Please design the lower skin of a delivery drone's hub, a box 36 mm deep. We need 40 a year. Datum: hub centre, x to port, y to the rear.

- Six arm clamps stand on it, every 60° from x. Each takes M3 screws from below, 156 mm out and 16.5 mm either side, and an M3 cross bolt from above between them.
- Six webs lie midway between the clamps. Their 3.3 mm flange holes are 148.5 mm out, at 0 and ±50.5 mm across.
- Two beams have such holes at x = ±48, y = ±58, ±88 and ±134.5.
- M4 bolts pass at (±48, ±112) and (±48, ±34). The latter four pull up 300 N each when a fall is arrested.
- Boards hang on M3 screws at (±25, ±33), (±34, −89) and (±34, −137); a panel on M3 at (143, ±20).

Power and signal leads pass through. A shell limits the radius to 175 mm.

The plate works as one skin of a box, so it needs metal under the webs and beams and little elsewhere. I cut it by laser from 1.2 mm 6061-T6 and anodise it.

The outline is a hexagon 314 mm across flats. Its corners point at the arms, where the clamp screws need the metal, and are trimmed to 168 mm radius to stay inside the shell. An 18 mm ring follows the webs and an 18 mm strip follows each beam.

The windows between them save mass and let the leads through. Of the five bays between the beams, three keep an 8 mm diagonal against racking and two stay open. Window corners are rounded to 4 mm.

A 1.2 mm sheet holds little more than two turns of M3 thread. The six cross bolts and the two panel screws therefore get clinch nuts in drilled 4.2 mm holes. Everything else is a plain clearance hole.

The model, in FreeCAD:

```python
"""Lower plate."""

import math
import FreeCAD as App
import Part
from FreeCAD import Vector

ARMS = (0, 60, 120, 180, 240, 300)  # port side, port rear, starboard rear, starboard side, starboard front, port front
CLAMP_SCREW_Y = 16.5
M3_CLEAR = 3.4
M4_CLEAR = 4.5
RIVET_HOLE = 3.3
CLINCH_HOLE = 4.2
PLATE_T = 1.2
LOWER_R = 168
RING = (139, 157)
BAY_X = 38
SIDE_BAY = (56, 138, 114)
BAY_R = 4
OPEN_BAYS, BRACED_BAYS, BRACE_W = ((-83, -39), (81, 133)), ((-131, -95), (-27, 27), (39, 69)), 8  # of the lower plate
WEB_HOLE_AT = 6.5
WEB_AT = 142
WEB_RIVETS = (-50.5, 0, 50.5)
BEAM_RIVETS = (-134.5, -88, -58, 58, 88, 134.5)
ROOT_R = 183
ROOT_L = 66
ROOT_BAND = 12
ROOT_SCREW_X = (ROOT_L - ROOT_BAND) / 2
POST_AT = (48, 112)
ANCHOR_Y = 34
PANEL_SCREWS = (143, 20)
POWER_HOLES = (33, 25)
REGULATOR_Y = -113
REGULATOR_HOLES = (34, 24)


def corners(x, y):
    return [(x, y), (-x, y), (-x, -y), (x, -y)]


ANCHORS = corners(POST_AT[0], ANCHOR_Y)
CROSS_BOLT_R = ROOT_R - ROOT_SCREW_X


def round_hub(*points, turn=0):
    """The points (radius, across) at each of the six arms, or turned from them."""
    turned = [App.Rotation(Vector(0, 0, 1), a + turn).multVec(Vector(x, y, 0)) for a in ARMS for x, y in points]
    return [(p.x, p.y) for p in turned]


def shift(points, y):
    return [(u, v + y) for u, v in points]


CROSS_BOLTS = round_hub((CROSS_BOLT_R, 0))
INNER_SCREWS = round_hub((CROSS_BOLT_R, -CLAMP_SCREW_Y), (CROSS_BOLT_R, CLAMP_SCREW_Y))
POSTS = corners(*POST_AT)
RIVETS = round_hub(*[(WEB_AT + WEB_HOLE_AT, y) for y in WEB_RIVETS], turn=30) + [(x, y) for x in (POST_AT[0], -POST_AT[0]) for y in BEAM_RIVETS]
PANEL_HOLES = [(PANEL_SCREWS[0], side * PANEL_SCREWS[1]) for side in (-1, 1)]
POWER_POSTS, REGULATOR_POSTS = corners(*POWER_HOLES[::-1]), shift(corners(*REGULATOR_HOLES), REGULATOR_Y)
LOWER_HOLES = {RIVET_HOLE: RIVETS, M3_CLEAR: INNER_SCREWS + POWER_POSTS + REGULATOR_POSTS, M4_CLEAR: POSTS + ANCHORS, CLINCH_HOLE: CROSS_BOLTS + PANEL_HOLES}


def prism(points, thickness):
    wire = Part.makePolygon([Vector(x, y, 0) for x, y in points + points[:1]])
    return Part.Face(wire).extrude(Vector(0, 0, thickness))


def hexagon(flat_r, thickness):
    """A hexagon with a corner at each arm, flat_r from the centre to its flats."""
    return prism(round_hub((flat_r / math.cos(math.radians(30)), 0)), thickness)


def plate(outline, holes, thickness):
    for d, points in holes.items():
        outline = outline.cut([Part.makeCylinder(d / 2, thickness, Vector(x, y, 0)) for x, y in points])
    return outline


def hub_windows(open_bays, braced_bays, thickness):
    """Inside the ring: one window beside each beam, and the bays (from y, to y) between the beams."""
    inner, outer, reach = SIDE_BAY
    ring = hexagon(RING[0], thickness)
    windows = []
    for x in (inner, -outer):
        windows.append(Part.makeBox(outer - inner, 2 * reach, thickness, Vector(x, -reach, 0)).common(ring))
    for start, end in open_bays:
        windows.append(Part.makeBox(2 * BAY_X, end - start, thickness, Vector(-BAY_X, start, 0)))
    for start, end in braced_bays:
        # a triangle on each side of the diagonal brace
        width, height = 2 * BAY_X, end - start
        diagonal = math.hypot(width, height)
        leg_x = width - BRACE_W / 2 * diagonal / height
        leg_y = height - BRACE_W / 2 * diagonal / width
        windows.append(prism([(-BAY_X, end), (-BAY_X, end - leg_y), (-BAY_X + leg_x, end)], thickness))
        windows.append(prism([(BAY_X, start), (BAY_X, start + leg_y), (BAY_X - leg_x, start)], thickness))
    return windows


windows = []
for window in hub_windows(OPEN_BAYS, BRACED_BAYS, PLATE_T):
    upright = [e for e in window.Edges if e.BoundBox.ZLength > PLATE_T / 2]
    windows.append(window.makeFillet(BAY_R, upright))

# the cylinder's seam is turned to a flat of the hexagon, clear of the rounded corners
disc = Part.makeCylinder(LOWER_R, PLATE_T)
disc.rotate(Vector(0, 0, 0), Vector(0, 0, 1), 30)
outline = hexagon(RING[1], PLATE_T).common(disc).cut(windows)

result = plate(outline, LOWER_HOLES, PLATE_T)
Part.show(result)
```
